Both blades of a 1.8 m helicopter rotor hang on this piece, which passes through the hub and pulls one blade against the other with 2 kN at 1,220 rpm, with some bending from lift that isn't yet measured. Counting from the mast's axis to each side, it runs in a rubber damper from 9 to 17 mm and carries two ball bearings of 8 mm bore between 25 and 48.5 mm; a thrust bearing of 8 mm bore follows, with its outer face at 54 mm. A washer 13 mm across must be held against that face and take the whole pull; 20 a year.

The bearings ask for a straight 8 mm rod, and its length follows from them: 108 mm brings both ends level with the thrust bearings' outer faces. Nuts on threaded ends would make it longer, so I tap each end M4, 12 mm deep, so that a screw and washer hold the blade.

The pull gives 2,000/8.8 = 230 MPa in the screw. In the rod round the thread it is 2,000/38 = 53 MPa, so bending decides the material. 42CrMo4 is hardened, so that the rod springs back straight after an overload. Rod is faced and tapped, hardened, then ground to size for the bearing rings. There is no groove or cross hole between the threads to start a crack.

The part in CadQuery (millimetres):

```python
"""Spindle. z runs along the rod from one end; the mast's axis crosses it at z = 54."""

import cadquery as cq

PITCH = {2: 0.4, 2.5: 0.45, 3: 0.5, 4: 0.7, 5: 0.8, 6: 1, 8: 1.25}  # metric coarse threads
LEAD_IN = 0.3
SPINDLE_D = 8
SPINDLE_L = 108


def tapped(d, depth):
    """A blind thread, with three pitches of core hole and the drill's point under it."""
    core, floor = (d - PITCH[d]) / 2, depth + 3 * PITCH[d]
    return (
        cq.Workplane("XZ")
        .polyline([(0, 0), (d / 2, 0), (d / 2, -depth), (core, -depth), (core, -floor), (0, -floor - 0.6 * core)])
        .close()
        .revolve(360, (0, 0, 0), (0, 1, 0))
    )


thread = tapped(4, 12)

spindle = (
    cq.Workplane("XY")
    .circle(SPINDLE_D / 2)
    .extrude(SPINDLE_L)
    .edges("%CIRCLE")
    .chamfer(LEAD_IN)
    .cut(thread.translate((0, 0, SPINDLE_L)))
    .cut(thread.rotate((0, 0, 0), (1, 0, 0), 180))
)

result = spindle
```
